- Carries the owner's mark on the front of an outdoor padlock, where people will try to pick it off with a nail or a knife.
- It lies in a recess of a plastic cover. Datum: the middle of a fold line that crosses the recess.
- Recess: 45.6 mm wide, 17.2 mm high seen from the front, corners of 3.1 mm, 0.8 mm deep, with its centre 0.6 mm above the fold.
- Above the fold, the recess floor leans back by 30°.
- The mark needs a field of at least 35 x 10 mm, and may run across the fold.
- Rain, sun, -30 to +60 °C; 50,000 a year.

A printed label would lift at its edges, so this is a metal plate: 0.46 mm aluminium 3003, blanked, then creased and embossed in one stroke, and anodised. It is folded back 30° to follow the recess. At 45 x 16.6 mm it has 0.3 mm of play all round.

The field is pressed 0.5 mm back, so that it reaches the recess floor but for 0.1 mm of adhesive. Round it stands a rim 1.6 mm wide, which stiffens the thin sheet. The rim stands 0.26 mm above the cover. The rest of its edge is hidden by the recess wall, but if the 0.3 mm gap is left open, a thin blade can enter it and pry in the hollow behind the rim, which is 0.6 mm deep. So the plate is bedded in a flexible, weatherproof adhesive, a silane-modified polymer, that bonds to the cover's plastic and fills the hollow and the gap all round, flush with the cover. That takes about 0.2 ml a plate, laid on thickest under the rim; what is squeezed out is wiped off. A knife can still cut into the adhesive, but it finds no hollow to pry in. The program draws the metal only, and leaves the adhesive its room.

The walls between rim and field slope at 45°, an easy form for this sheet. About 41 mm of width stays flat for the mark.

CAD program (FreeCAD, mm):

```python
"""Marking plate."""

import FreeCAD as App
import Part
from FreeCAD import Vector
from math import cos, radians, tan

CREASE = 96.5
SLOPE = 30
RECESS, SHEET, EMBOSS = 0.8, 0.46, 0.5
BOND = 0.1  # adhesive under the field; it also fills the hollow behind the rim and the gap round the plate
MARKING, MARKING_Z = (45, 16.6, 2.8, 1.6), 97.1  # width, height, corner, rim


def pad(x, z, w, h, r, y0, y1, bevel=0):
    """A rounded block that has its sizes at y0 and narrows toward y1."""
    block = Part.makeBox(w, y1 - y0, h, Vector(x - w / 2, y0, z - h / 2))
    corners = [e for e in block.Edges if abs(e.tangentAt(e.FirstParameter).y) > 0.9]
    block = block.makeFillet(r, corners)
    if bevel:
        rim = [e for e in block.Edges if all(abs(v.Y - y1) < 1e-5 for v in e.Vertexes)]
        block = block.makeChamfer(bevel, rim)
    return block


def creased(flat):
    """Folds what lies above z = 0 back with the cover's brow."""
    origin, axis = Vector(0, 0, 0), Vector(1, 0, 0)
    above = Part.makeBox(200, 200, 100, Vector(-100, -100, 0)).rotated(origin, axis, -SLOPE / 2)
    brow = flat.rotated(origin, axis, -SLOPE).common(above)
    return flat.cut(above).fuse(brow)


def embossed(w, h, r, rim, margin=0):
    """A name plate with a raised rim; its field is bonded to the floor of a recess in the face y = 0."""
    face, grow = RECESS - BOND - SHEET - EMBOSS, 2 * SHEET * tan(radians(22.5))
    sheet = pad(0, 0, w + 2 * margin, h + 2 * margin, r, face, face + SHEET)
    # the straight foot of the field is sunk into the sheet
    field = pad(
        0, 0, w - 2 * rim + grow, h - 2 * rim + grow, 1.2 + grow / 2, face + SHEET / 2, RECESS - BOND, EMBOSS
    )
    hollow = pad(0, 0, w - 2 * rim, h - 2 * rim, 1.2, face - 1, face + EMBOSS, EMBOSS)
    return sheet.fuse(field).cut(hollow)


margin = 0

(w, h, r, rim), middle = MARKING, MARKING_Z - CREASE
more = (middle + h / 2) * (1 / cos(radians(SLOPE)) - 1)  # the sloping part is longer than it is high
flat = embossed(w, h + more, r, rim, margin + 3).translated(Vector(0, 0, middle + more / 2))
plate = creased(flat).common(pad(0, middle, w + 2 * margin, h + 2 * margin, r, -1, 20))

result = plate.removeSplitter()
Part.show(result)
```
